We need a reusable one-piece closure for a polypropylene plate with 24 square wells, 100,000 a year.

Take the plate's centre and rim plane as datum. Wells are centred at x = ±9, ±27 and ±45 mm, y = ±9 and ±27 mm. Mouths are 16.9 mm square with 1 mm corner radii; the 1.1 mm dividers between them have fully rounded tops.

Stay within 127.76 x 85.48 mm, 2 mm above the rims and 10 mm below them. Each well holds 11 ml, usually with 5 ml of liquid, and must stay shut without a clamp when warmed from 20 to 37 °C. Little air may be pumped in on closing.

A thumb closes each well with at most 35 N; a gloved hand opens the whole plate with at most 20 N. The closure must show which way round it goes. Expect steam at 121 °C, storage at -80 °C, water, ethanol and DMSO.

Steam, deep cold and the solvents point to silicone, compression moulded without slides. A 1 mm sheet carries 24 hollow plugs and folds between them, so they release line by line instead of all together.

Each plug is 5.5 mm long. Its pocket, 13.5 mm square and 5 mm deep, leaves walls of 1.7 to 2 mm that can flex, over a 1.5 mm floor. The tapered end finds the mouth, then flats 17.3 mm across grip it. Their 2.5 mm corners stand clear of the well's and let air out, until a 17.4 mm band with 1 mm corners closes the ring near the end of the push.

Above the band, 16.9 mm necks leave 1.1 mm for the dividers, and 0.5 mm root radii avoid a notch at the fold. Pocket draft of 1 degree frees the mould cores.

Two flat tabs give the hand a hold within a 121.5 x 80 mm outline, and a 6 mm cut corner shows the orientation.

The model, in CadQuery:

```python
"""Sealing mat, plugs down: Z = 0 is at their free ends, and the plate's rim plane is at Z = PLUG_LENGTH."""

import math

import cadquery as cq

PITCH = 18
COLUMNS, ROWS = 6, 4
LENGTH, WIDTH = 121.5, 80
SHEET = 1
CORNER_R = 3
KEY = 6  # cut corner that shows which way round the mat goes
TAB_LENGTH = 5  # the tabs' inner edges slope at 45 degrees
TAB_GAP = 37  # between the roots of the two tabs
TAB_R = 1.5
WELL = 16.9  # the plate's mouth
PLUG_LENGTH = 5.5
NOSE, NOSE_R, LEAD = 16, 0.5, 1.2  # the lead-in that finds the well's mouth
PLUG = 17.3  # at the floor, which holds the four flats against the well for grip
VENT_R = 2.5  # below the band the corners stand clear of the well's and let the air out
INTERFERENCE = 0.5  # across the sealing band; the walls flex into the pocket to take it up
BAND_R = 1
VENT_RAMP = 1.5  # the corners fill out gently, so that a dry rim doesn't roll them up
BAND_LAND, NECK_RAMP = 0.5, 0.4
NECK_LENGTH, ROOT_R = 0.6, 0.5  # the neck leaves a round channel as wide as the plate's dividers
POCKET = 13.5
POCKET_R = 0.5
POCKET_DRAFT = 1
FLOOR = 1.5
HEIGHT = PLUG_LENGTH + SHEET
END = LENGTH / 2
BAND = WELL + INTERFERENCE
NECK_Z = PLUG_LENGTH - NECK_LENGTH
BAND_Z = NECK_Z - NECK_RAMP - BAND_LAND


def make_plug():
    """One plug, standing on its free end: lead-in, gripping flats with open corners, sealing band, neck."""
    sections = [  # height, across flats, corner radius
        (0, NOSE, VENT_R),
        (LEAD, PLUG, VENT_R),
        (BAND_Z - VENT_RAMP, BAND, VENT_R),
        (BAND_Z, BAND, BAND_R),
        (BAND_Z + BAND_LAND, BAND, BAND_R),
        (NECK_Z, WELL, BAND_R),
        (PLUG_LENGTH, WELL, BAND_R),
    ]
    sketches = [
        cq.Sketch().rect(across, across).vertices().fillet(radius).moved(cq.Location(cq.Vector(0, 0, z)))
        for z, across, radius in sections
    ]
    return cq.Workplane("XY").placeSketch(*sketches).loft(ruled=True).faces("<Z").edges().fillet(NOSE_R)


def make_pocket():
    """The hollow of one plug, open at the top of the sheet."""
    depth = HEIGHT - FLOOR
    floor_width = POCKET - 2 * depth * math.tan(math.radians(POCKET_DRAFT))
    return (
        cq.Workplane("XY", origin=(0, 0, FLOOR))
        .rect(floor_width, floor_width)
        .workplane(offset=depth)
        .rect(POCKET, POCKET)
        .loft(ruled=True)
        .edges("not >Z")
        .fillet(POCKET_R)
    )


plug, pocket = make_plug().val(), make_pocket().val()

# Sheet with a cut corner and two pull tabs
outline = [
    (-END, -WIDTH / 2),
    (END, -WIDTH / 2),
    (END, -TAB_GAP / 2 - TAB_LENGTH),
    (END - TAB_LENGTH, -TAB_GAP / 2),
    (END - TAB_LENGTH, TAB_GAP / 2),
    (END, TAB_GAP / 2 + TAB_LENGTH),
    (END, WIDTH / 2 - KEY),
    (END - KEY, WIDTH / 2),
    (-END, WIDTH / 2),
]
mat = (
    cq.Workplane("XY", origin=(0, 0, PLUG_LENGTH))
    .polyline(outline)
    .close()
    .extrude(SHEET)
    .edges("|Z")
    .filter(lambda e: abs(e.Center().y) < WIDTH / 2 - CORNER_R)
    .fillet(TAB_R)
    .edges("|Z")
    .filter(lambda e: abs(e.Center().y) > WIDTH / 2 - CORNER_R)
    .fillet(CORNER_R)
)

# One hollow plug for each well
wells = cq.Workplane("XY").rarray(PITCH, PITCH, COLUMNS, ROWS)
mat = mat.union(wells.eachpoint(lambda loc: plug.moved(loc)))
mat = mat.cut(wells.eachpoint(lambda loc: pocket.moved(loc)))

# Round roots, where the sheet folds in peeling
underside = mat.faces("|Z").faces(">Z[-2]").val()
roots = [edge for wire in underside.innerWires() for edge in wire.Edges()]
mat = mat.newObject(roots).fillet(ROOT_R)

result = mat
```
